Two crossed blade carriers must turn with a mower's 30 mm spindle at 2,570 rpm, and this part joins them to it. The carriers are 6 mm thick, with 50 mm bores and four 11 mm holes on a 74 mm circle; with the lower one's underside as datum, the upper one's underside lies at 22 mm, the spindle's key, 8 mm wide, runs from 8 to 48 mm, and the spindle bearing's inner ring, 40 mm across, ends at 55.5 mm beside a fixed housing. When a blade strikes, the clutch passes up to 141 N m before it slips; the place is wet and gritty, and we build 400 a year.

Both carriers have to run true to one bore, so the hub is turned from C45 bar, with a broached keyway and zinc plating.

A body 98 mm across fills the 16 mm between the carriers. Spigots of 49.8 mm below and above it centre them, and four 11 mm holes let one set of M10 bolts clamp the whole stack.

Upward the hub runs on as a sleeve to the bearing. Its last 6 mm are only 40 mm across, so that it presses on the inner ring and stays clear of the fixed housing. The key ends below this thin neck.

At 141 N m the key pushes with 141 / 0.015 = 9.4 kN. On about 3 × 32 mm of the key's side that is 98 MPa, easy for C45.

The part in FreeCAD (millimetres):

```python
"""Cutter hub. The lower carrier's underside is z = 0."""

import math
import FreeCAD as App
import Part
from FreeCAD import Vector

CLEAR = {3: 3.4, 4: 4.5, 5: 5.5, 6: 6.6, 8: 9, 10: 11, 12: 13.5}  # ISO 273 clearance holes
LEAD = 0.5  # lead-in chamfers
KEY_W = 8
KEY_HUB = 3.3
SHAFT_BEARING = (30, 62, 16)
SHAFT_D = SHAFT_BEARING[0]
CUT_H = 75
DECK_TOP = 150
HOUSING_L = 62
HOUSING_PILOT = 3
BLADE_CRANK = 12
BLADE_BUSH, CARRIER_T, LEVELS, CARRIER_PILOT, CARRIER_PCD, CUTTER_HUB_D = (20, 4.5, 32, 3), 6, 22, 50, 74, 98
CARRIER_Z = CUT_H + BLADE_CRANK + BLADE_BUSH[1]


def sin(a):
    return math.sin(math.radians(a))


def cos(a):
    return math.cos(math.radians(a))


def polar(r, a):
    return (r * cos(a), r * sin(a))


def section(corners):
    """Half the section of a turned piece, from corners (r, z) or (r, z, chamfer)."""
    points = []
    for before, (r, z, *edge), after in zip([corners[-1], *corners], corners, [*corners[1:], corners[0]]):
        for other in (before, after) if edge else ():
            share = edge[0] / math.dist((r, z), other[:2])
            points.append(Vector(r + (other[0] - r) * share, 0, z + (other[1] - z) * share))
        points += [] if edge else [Vector(r, 0, z)]
    return Part.Face(Part.makePolygon([*points, points[0]]))


def ring_of(d, angles):
    return [polar(d / 2, a) for a in angles]


CROSS = (45, 135, 225, 315)


def keyway(bore, w=KEY_W, deep=KEY_HUB, low=-500, high=500):
    """A keyway through a hub's bore, on its +x side."""
    return Part.makeBox(bore / 2 + deep, w, high - low, Vector(0, -w / 2, low))


def rod(d, low, high, centre=(0, 0)):
    return Part.makeCylinder(d / 2, high - low, Vector(*centre, low))


HOUSING_ENDS = (-HOUSING_PILOT, HOUSING_L - HOUSING_PILOT)
CARRIER_BOLTS = ring_of(CARRIER_PCD, CROSS)

pilot, body, top = CARRIER_PILOT / 2 - 0.1, CUTTER_HUB_D / 2, DECK_TOP + HOUSING_ENDS[0] - CARRIER_Z
hub = section([(SHAFT_D / 2, 0, LEAD), (pilot, 0, LEAD), (pilot, CARRIER_T), (body, CARRIER_T, LEAD), (body, LEVELS, LEAD), (pilot, LEVELS),
               (pilot, top - 6, 1), (20, top - 6), (20, top), (SHAFT_D / 2, top, LEAD)]).revolve(Vector(0, 0, 0), Vector(0, 0, 1), 360)
hub = hub.cut(keyway(SHAFT_D))
for place in CARRIER_BOLTS:
    hub = hub.cut(rod(CLEAR[10], 0, LEVELS, place))

result = hub
Part.show(result)
```
